Each arm of a drone folds down for transport. This part is the moving half of the joint and carries the outer arm tube.

Datum: x = 0 at the joint face, positive outward; z = 0 on the arm's axis.

- Hinge: 8 mm pin across the arm at x = 0, z = −42, in a fork with a 24.2 mm gap. The fork's floor lies 13 mm above the pin.
- The joint must stop at 90° down.
- Arm tube: 49.7 mm outside, starting at x = 4. It must not turn or slide.
- Lock plate: 30 mm wide, 6 mm thick, underside at z = 34, with M5 screws at x = 14 and 32. The tube has 5.2 mm holes beneath them.
- A hose and a loom pass through the middle.
- Rotor thrust: 430 N upward at x = 265.
- 300 a year.

Thrust gives 430 × 0.265 = 114 N m, which closes the joint at the top. Over 71 mm from pin to rim that is 1.6 kN. The flat end face takes it as pressure, and the knuckle takes it as pull.

The sleeve is milled from 6061, 45 mm long and 58 mm outside. A socket of 49.74 mm, 41 mm deep, takes the tube against a shoulder, and a 44 mm bore lets hose and loom through.

A slit 5 mm wide in the rib below closes under one M5 screw and grips the tube. The lock plate's screws run through threads in the top flat into the tube's holes, so they pin it as well.

The knuckle is 24 mm wide and bored 11 mm for a bearing bush. Its heel reaches 13 mm behind the pin and meets the fork's floor at 90°. The upper corner is rounded to 10 mm to pass the floor on the way.

The part in build123d (millimetres):

```python
"""Outer sleeve."""

import math
from typing import NamedTuple
from build123d import *

LEAD_IN = 0.5
PITCH = {3: 0.5, 4: 0.7, 5: 0.8, 6: 1.0, 8: 1.25, 10: 1.5}  # ISO metric coarse
CLEAR = {3: 3.4, 4: 4.5, 5: 5.5, 6: 6.6, 8: 9.0}
ARM_D = 50
ARM_SEAT = 49.74
SLEEVE_D = 58
SLEEVE_BORE = 44
OUTER_L = 45
OUTER_SOCKET = 41
SLEEVE_TOP = 34
SLEEVE_TOP_W = 30
RIB_W = 24
RIB_LOW = -43
RIB_BLEND = 9.5
SLIT_W = 5
PINCH_Z = -36.5
OUTER_PINCH = 35
SLIT_ROOT = 18
HINGE_Z = -42
KNUCKLE_R = 9
HEEL = 13
BUSH_OD = 11
HEEL_ROUND = 10
LOCK_SCREWS = (14, 32)
X, Y, Z = Vector(1, 0, 0), Vector(0, 1, 0), Vector(0, 0, 1)
STAND = (Align.CENTER, Align.CENTER, Align.MIN)


def sin(a):
    return math.sin(math.radians(a))


def cos(a):
    return math.cos(math.radians(a))


def polar(r, a):
    return r * cos(a), r * sin(a)


def mirrored(half):
    """A whole outline from the half at positive x."""
    return [*half, *[(-x, y) for x, y in reversed(half)]]


def facing(at, way, x=None):
    """The place at a point whose z axis looks that way."""
    return Plane(origin=Vector(at), z_dir=Vector(way), x_dir=x).location


class Bore(NamedTuple):
    """A drilled hole; with "tap" it is threaded to tap_depth, with "ream" reamed."""

    at: tuple
    along: Vector
    d: float
    depth: float
    tap: float = 0
    tap_depth: float = 0
    ream: bool = False
    blind: bool = False


def tapped_through(at, along, m, depth, pitch=None):
    return Bore(at, along, round(m - (pitch or PITCH[m]), 1), depth, m, depth)


def drill(bores):
    """Takes the holes out of the piece that is being built."""
    sizes = {}
    for b in bores:
        for size in {(b.d, b.depth), (b.tap, b.tap_depth)} if b.tap_depth < b.depth else {(b.tap, b.tap_depth)}:
            sizes.setdefault(size, []).append(facing(b.at, b.along))
    for (d, depth), places in sorted(sizes.items()):
        if d:
            with Locations(*places):
                Cylinder(d / 2, depth, align=STAND, mode=Mode.SUBTRACT)


def seat(at, along, d, depth):
    """A bored seat with its lead-in."""
    with Locations(facing(at, along)):
        Cylinder(d / 2, depth, align=STAND, mode=Mode.SUBTRACT)
        Cone(d / 2 + LEAD_IN, d / 2, LEAD_IN, align=STAND, mode=Mode.SUBTRACT)


def inside_corners(builder):
    """The re-entrant corners of an outline, where a cutter leaves its radius."""
    face = builder.faces()[0]
    found = []
    for v in face.outer_wire().vertices():
        around = [Vector(v) + Vector(*polar(0.3, a + 7)) for a in range(0, 360, 15)]
        if sum(face.is_inside(p) for p in around) > 13:
            found.append(v)
    return found


def pinch_bores(x):
    """A clearance hole and a thread across a slit rib."""
    cheek = (RIB_W - SLIT_W) / 2
    return [Bore((x, RIB_W / 2, PINCH_Z), -Y, CLEAR[5], cheek), tapped_through((x, -RIB_W / 2, PINCH_Z), Y, 5, cheek)]


OUTER_SLEEVE_BORES = [*pinch_bores(OUTER_PINCH), *[tapped_through((x, 0, SLEEVE_TOP), -Z, 5, SLEEVE_TOP - ARM_D / 2 + 1) for x in LOCK_SCREWS],
                      Bore((0, RIB_W / 2, HINGE_Z), -Y, BUSH_OD, RIB_W, ream=True)]


def sleeve_section(width, low):
    """A disc with the flat for the lock plate above, and a rib of that width below."""
    with BuildSketch(Plane.YZ) as section:
        Circle(SLEEVE_D / 2)
        Rectangle(width, -low, align=(Align.CENTER, Align.MAX))
        if width < SLEEVE_D:
            fillet(inside_corners(section), RIB_BLEND)
        Polygon(*mirrored([(SLEEVE_D / 2 * cos(30), SLEEVE_D / 2 * sin(30)), (SLEEVE_TOP_W / 2, SLEEVE_TOP)]), align=None)
    return section.sketch


with BuildPart() as part:
    extrude(sleeve_section(RIB_W, RIB_LOW), amount=OUTER_L)
    with BuildSketch(Plane.XZ) as knuckle:
        top, low = HINGE_Z + KNUCKLE_R, HINGE_Z - HEEL
        Polygon((-HEEL, top), (-HEEL, low), (4, low), (OUTER_L, RIB_LOW), (OUTER_L, top), align=None)
        fillet(knuckle.vertices().sort_by_distance((-HEEL, top))[0], HEEL_ROUND)
    extrude(amount=RIB_W / 2, both=True)
    seat((OUTER_L, 0, 0), -X, ARM_SEAT, OUTER_SOCKET)
    with BuildSketch():
        with Locations((OUTER_L, 0)):
            SlotOverall(2 * (OUTER_L - SLIT_ROOT), SLIT_W)
    extrude(amount=low, mode=Mode.SUBTRACT)
    seat((0, 0, 0), X, SLEEVE_BORE, OUTER_L)
    drill(OUTER_SLEEVE_BORES)

result = part.part
```
